Three battery blocks stand end to end in a steel tray, a row 453 mm long and 65 wide. Their live tabs rise 4.9 mm above the tops, centred 22.5 mm either side of the row's middle and 6.35 wide, and wires of about 5.5 mm diameter run between them. Another row of three blocks, 7.5 kg, has to stand on top of this one.

Design the part that goes between: it carries the upper row and keeps fingers, steel and the upper blocks away from the tabs. The same part also covers the tabs of the top row. The tray allows 9.5 mm of height per row for it and 66 mm of width. A band of filament tape round each block holds the part in place on its row. Wires leave at one end. Bare live metal needs 3 mm to steel. Flame class V-0, up to 40 °C in the room. 16,000 a year.

The section never changes along the row, so this is an extrusion, sawn to 453 mm. ABS V0 insulates and meets the flame class.

It is a channel turned upside down: a roof over the tabs and two legs on the blocks' tops. It is 8.5 mm high with a 1.2 mm wall, so 7.3 is clear inside, enough for the 4.9 mm tabs and the wires. The one even wall lets it cool straight.

At 61 mm wide, the legs stand on the flat of the blocks, inside their rounded edges. Their inner faces are 29.3 mm from the middle and the tabs end at 25.7, which leaves 3.6 mm, with the leg itself as a barrier to the steel.

The legs carry the upper row along their whole length: 74 N / (2 x 453 x 1.2 mm2) = 0.07 MPa, so creep is no concern. The ends stay open, and the wires leave by the rear one.

CAD program (CadQuery, mm):

```python
"""Block spacer."""

import cadquery as cq

SIDES = (-1, 1)
BLOCK_L = 151
SPACER_H, SPACER_T, SPACER_W = 8.5, 1.2, 61  # an extruded channel


def spacer_section():
    half = [(SPACER_W / 2, SPACER_H), (SPACER_W / 2, 0), (SPACER_W / 2 - SPACER_T, 0), (SPACER_W / 2 - SPACER_T, SPACER_H - SPACER_T)]
    return [(s * x, z) for s in SIDES for x, z in half[::-s]]


spacer = cq.Workplane("XZ").polyline(spacer_section()).close().extrude(-3 * BLOCK_L)

result = spacer
```
